A flooded pool robot carries buoyancy in a handle on one side and needs at least 1.8 N of lift on the other, high up, to keep it trimmed. The piece hangs from the lid on two downward pegs at x 40 and 90, y −79 (x forward, y across, z up from the floor under the robot's middle); they are 3.6 mm thick at their tips, z 234, and widen upward by 0.6° a side. Free room runs from x 12 to 116, y −101 to −57 and z 180 to 260, it stays wet at up to 3 m, and 40,000 are needed a year.

Lift of 1.8 N means about 0.2 litres of something that cannot fill with water. Closed-cell foam does this without a sealed joint that could leak, and is moulded to shape in one piece.

The block is 94 × 38 mm at its top and 66 mm high. With its draft and rounded corners it displaces about 0.21 litres, or 2.1 N before its own small weight. It keeps 3 mm or more from the sides of its room.

Two blind holes, 23 mm deep, take the pegs. They are 0.6 mm tighter than the pegs and have the same taper, so the foam grips over the whole length and needs neither screws nor glue. The sides draw in by 2° toward the bottom, which frees the piece from its mould, and the lower edges are rounded by 3 mm.

CAD program (FreeCAD, mm):

```python
"""Float."""

import math

import FreeCAD as App
import Part
from FreeCAD import Vector

DRAFT = 1  # degrees
FIT_DRAFT = 0.6  # alike on the holes and the pegs they take
SLOPE, FIT_SLOPE = math.tan(math.radians(DRAFT)), math.tan(math.radians(FIT_DRAFT))
FLOAT, FLOAT_Z = (18, 112, -98, -60), (190, 256)  # x and y; z
FLOAT_PEGS, FLOAT_PEG_D, FLOAT_TIGHT = [(40, -79), (90, -79)], 3.6, 0.6


def peg(x, y, d, start, end, slope=SLOPE):
    """A drafted post or core pin along Z, of diameter d at its small end."""
    length = abs(end - start)
    return Part.makeCone(d / 2 + slope * length, d / 2, length, Vector(x, y, start), Vector(0, 0, end - start))


def block(x0, x1, y0, y1, start, end, radius, slope=SLOPE):
    """A drafted block along Z with these sizes at start; it narrows toward end, or widens if the slope is negative."""
    corners = [
        (x0 + radius, y0 + radius, 180),
        (x1 - radius, y0 + radius, 270),
        (x1 - radius, y1 - radius, 0),
        (x0 + radius, y1 - radius, 90),
    ]
    wires = []
    for z, less in ((start, 0), (end, slope * abs(end - start))):
        arcs = [
            Part.makeCircle(radius - less, Vector(x, y, z), Vector(0, 0, 1), angle, angle + 90)
            for x, y, angle in corners
        ]
        edges = []
        for arc, following in zip(arcs, arcs[1:] + arcs[:1]):
            edges += [arc, Part.makeLine(arc.Vertexes[-1].Point, following.Vertexes[0].Point)]
        wires.append(Part.Wire(edges))
    return Part.makeLoft(wires, True, True)


foam = block(*FLOAT, FLOAT_Z[1], FLOAT_Z[0], 8, 2 * SLOPE)
foam = foam.makeFillet(3, [e for e in foam.Edges if abs(e.CenterOfMass.z - FLOAT_Z[0]) < 0.01])
for x, y in FLOAT_PEGS:
    foam = foam.cut(peg(x, y, FLOAT_PEG_D - FLOAT_TIGHT, FLOAT_Z[1], FLOAT_Z[1] - 23, FIT_SLOPE))

result = foam
Part.show(result)
```
